Fitters reach the cables inside a robot's hollow arm through hand holes, and each hole needs a cover that comes off with a common key. The hole is 54 mm wide and 70 mm high, with corners of 20 mm radius. Four M4 threads lie round its middle, 33 mm to each side and 35 mm up and down. The seat is milled 3 mm below the arm's face, 88 mm high and as wide as the arm, 110 mm. The cover goes on liquid sealant, keeps out swarf and oil mist and carries no load but a hand. With two on each robot, 3,000 are needed a year.

The seat already gives a flat, sunk place, so a flat plate is enough: 1.52 mm DC01, cut by laser. I make it 80 × 84 mm. That leaves 2 mm above and below in the milled recess, where the cover drops in without fitting, and overlaps the hole by 13 mm at the sides and 7 mm at top and bottom.

The screws can stand in the corners because the hole is so well rounded there; each is still almost 13 mm from its edge. Holes of 4.5 mm allow for the scatter of the threads. With low button heads the whole stands only 0.7 mm proud of the arm, so little can catch on it. The blank is tumbled and then painted all over.

CAD program (CadQuery, mm):

```python
"""Arm cover. x runs across the arm and z along it, both from the middle of the hole. The seat is at y = 153, measured from the robot's middle plane, and the outside faces +y."""

import cadquery as cq

CLEAR = {3: 3.4, 4: 4.5, 5: 5.5, 6: 6.6, 8: 9, 10: 11}  # ISO 273 clearance holes

LID_T = 1.52
ARM_COVER_Y = 153
ARM_COVER_SCREWS = [(u, v) for u in (-33, 33) for v in (-35, 35)]

result = (
    cq.Workplane("XZ", origin=(0, ARM_COVER_Y, 0))
    .rect(80, 84)
    .extrude(-LID_T)
    .edges("|Y")
    .fillet(8)
    .faces("<Y")
    .workplane(origin=(0, ARM_COVER_Y, 0))
    .pushPoints(ARM_COVER_SCREWS)
    .hole(CLEAR[4])
)
```
